Three poles of a 1600 A circuit breaker must close together. A single shaft across all of them does this, turning 47° in about 30 ms. Please design it for 10,000 breakers a year.

Distances are from the middle pole. The shaft runs in two bronze bearings of 12 mm bore, which reach from 82 to 94 mm on each side. It carries seven steel levers 3.04 mm thick, which must never slip. Six stand in pairs, 7 mm apart inside, centred at 0 and at 70 mm to each side, all at the same angle. The seventh lies from 36 to 39.04 mm on the right, turned 60° from the others. The levers' pins are 24 mm from the axis.

The middle pair is driven with an estimated 20 N·m, still to be tested, and a third of that passes on to each outer pole. A moulded wall stands 9 mm behind the axis. The mechanism is greased and works indoors.

Seven levers at two angles 60° apart suggest a hexagon. I take bar 14.29 mm across flats: its flats set every lever's angle, and carry the torque together with the welds. S355 welds well. The bar's corners turn on a radius of 8.25 mm, which clears the wall by 0.75 mm.

The poles close together if the bar hardly twists. An outer pole takes 20 / 3 = 6.7 N·m over 70 mm. With a torsion constant of 4,790 mm⁴, that is 6,700 × 70 / (79,000 × 4,790) = 0.0012 rad, or 0.03 mm at a lever's pin.

A journal is turned at each end, and the shaft is 188 mm long over both. Welding bows the bar, so the journals keep some stock and are ground to 11.9 mm in one setting afterwards. That puts them in line, with 0.1 mm of play in their bearings. The hexagon ends 0.2 mm short of each bearing, and its shoulders locate the shaft endways. Zinc protects the rest; the journals are masked.

CAD program (OpenSCAD, mm):

```openscad
// Pole shaft. Hexagon bar along z. Its two journals are ground in line after the cranks are welded on.

$fn = 96;

RUN = 0.1;
GAP = 0.2;  // between each end of the hexagon and its bearing
SHAFT_AF = 14.287;
JOURNAL_D = 12;
BEARING_X = [82, 94];
LEAD_IN = 0.5;

// A length of one diameter on the z axis, chamfered at both ends.
module barrel(d, length, lead_in) {
    hull() {
        cylinder(d = d, h = length - 2 * lead_in, center = true);
        cylinder(d = d - 2 * lead_in, h = length, center = true);
    }
}

module shaft() {
    union() {
        cylinder(r = SHAFT_AF / 2 / cos(30), h = 2 * (BEARING_X[0] - GAP), center = true, $fn = 6);
        barrel(JOURNAL_D - RUN, 2 * BEARING_X[1], LEAD_IN);
    }
}

shaft();
```
